When a robot joint loses power, a spring-loaded pin drops beside its motor shaft. This part is what the pin catches.

- It sits on a 30 mm shaft, free to turn, between two lined washers, 30 x 42, that turn with the shaft. A spring presses the stack with 160 N; lining friction is 0.35.
- The stack must slip at 2 N m, so both linings need full, flat contact.
- The pin is 5 mm thick, parallel to the shaft at radius 30. Its tip drops to 2.2 mm below this part's upper face.
- The shaft may turn at most 70° before the pin holds it.
- In normal running it spins at up to 3,030 rpm.
- The pin may land on it or strike it from the side, many times.
- 12,000 a year.

Six arms catch the pin within 60° of shaft; five would need 72° and miss the limit. Each arm is 6 mm wide, which leaves 31.4 - 6 - 5 = 20 mm of free way for the pin at its radius.

It is 1.5 mm thick, so the dropped pin reaches 0.7 mm past it and bears on the arm's full edge. At the slip torque the pin pushes with 2 / 0.030 = 67 N. On a 7 mm lever that is about 52 MPa at the arm's root, so wear and blows decide the material: C45, hardened.

The arms run from radius 23 to 32. Between them the edge is straight and passes 21.4 mm from the centre, just outside the linings, so these are covered all round. The bore is 30.2 mm, which leaves 0.1 mm of play all round and lets the star slip. All corners have a 1 mm radius. A flat outline like this is blanked in one stroke. That leaves a burr, and hardening warps so thin a plate; either would hold the linings off. So the star is tumbled until no burr is left, and tempered clamped between flat plates.

CAD program (CadQuery, mm):

```python
"""Large brake star."""

import math
import cadquery as cq


class LARGE:
    # brake, encoders and board
    brake_r, star_t, star_root, star_tip = 15, 1.5, 23, 32
    star_arm = 6


STAR_ARMS = 6


def spaced(count):
    """Even angles that leave 0 free."""
    return [360 / count * (k + 0.5) for k in range(count)]


def star_outline(j):
    """The brake star's corners (x, y)."""
    half, points = j.star_arm / 2, []
    for angle in spaced(STAR_ARMS):
        c, s = math.cos(math.radians(angle)), math.sin(math.radians(angle))
        for r, side in ((j.star_root, -1), (j.star_tip, -1), (j.star_tip, 1), (j.star_root, 1)):
            points.append((r * c - side * half * s, r * s + side * half * c))
    return points


j = LARGE

star = (
    cq.Workplane("XY")
    .polyline(star_outline(j))
    .close()
    .extrude(j.star_t)
    .edges("|Z")
    .fillet(1)
    .faces(">Z")
    .workplane(origin=(0, 0, 0))
    .hole(2 * (j.brake_r + 0.1))
)

result = star
```
